Please design the front cross foot of a gym machine's welded base; we need 200 a year. Datum: the foot's middle, at its underside.

A 150 x 50 mm flat-oval spine tube meets the foot's rear side at the middle, level with it top and bottom. Two 6 mm hinge plates stand on top, 90.6 mm apart inside, centred 45 mm behind the foot's centreline. They bring down 2.6 kN. On each side a 220 x 108 mm step plate lies on top, starting 73 mm from the middle. A rubber shoe covers the last 56 mm of each end and holds the foot 4 mm off the floor.

The foot must also take an M10 floor anchor near each end, with no bolt head where people step. It stands indoors and is mopped round daily.

The spine sets the height at 50 mm, and the step plates need a nearly flat top about 100 mm wide. The same 150 x 50 x 3 flat-oval tube gives both, in S355, sawn square and powder-coated after welding.

Step plate, shoe and 1 mm between them add up to 73 + 220 + 1 + 56 = 350 mm a side, so the foot is 700 mm long. Resting on its shoes, it bends under 2.6 kN with 1.3 kN × 322 mm = 419 N·m. That is about 23 MPa, so 3 mm of wall is plenty.

The anchor holes are 12 mm and go through the bottom wall only, 70 mm from each end. The bolts are tightened through the open tube ends, so the top stays clear, and the holes' edges lie 8 mm clear of the shoes. The shoes then close the ends.

CAD program (FreeCAD, mm):

```python
"""Front foot. The origin is at the tube's mid-height, 25 mm above the brief's datum."""

import FreeCAD as App
import Part
from FreeCAD import Vector

BASE = (150, 50, 3, 25)
SIDES = (-1, 1)
FRONT_FOOT_L = 700
ANCHOR_D, ANCHOR_IN = 12, 70  # for M10 floor bolts on 4 mm packers, tightened through the open ends before the shoes go on


def slot(w, h, start, end):
    """A solid bar of slot section along X, w wide in Y and h high in Z."""
    r = h / 2
    c = w / 2 - r
    a = Vector(start, -c, -r)
    b = Vector(start, c, -r)
    d = Vector(start, c, r)
    e = Vector(start, -c, r)
    wire = Part.Wire([
        Part.LineSegment(a, b).toShape(),
        Part.Arc(b, Vector(start, w / 2, 0), d).toShape(),
        Part.LineSegment(d, e).toShape(),
        Part.Arc(e, Vector(start, -w / 2, 0), a).toShape(),
    ])
    return Part.Face(wire).extrude(Vector(end - start, 0, 0))


def tube(section, start, end):
    """A length of hollow section along X."""
    w, h, wall, _ = section
    return slot(w, h, start, end).cut(slot(w - 2 * wall, h - 2 * wall, start, end))


def anchors(length):
    return [(side * (length / 2 - ANCHOR_IN), 0) for side in SIDES]


length = FRONT_FOOT_L

holes = [
    Part.makeCylinder(ANCHOR_D / 2, BASE[2], Vector(x, y, -BASE[1] / 2))
    for x, y in anchors(length)
]

foot = tube(BASE, -length / 2, length / 2).cut(holes)

result = foot
Part.show(result)
```
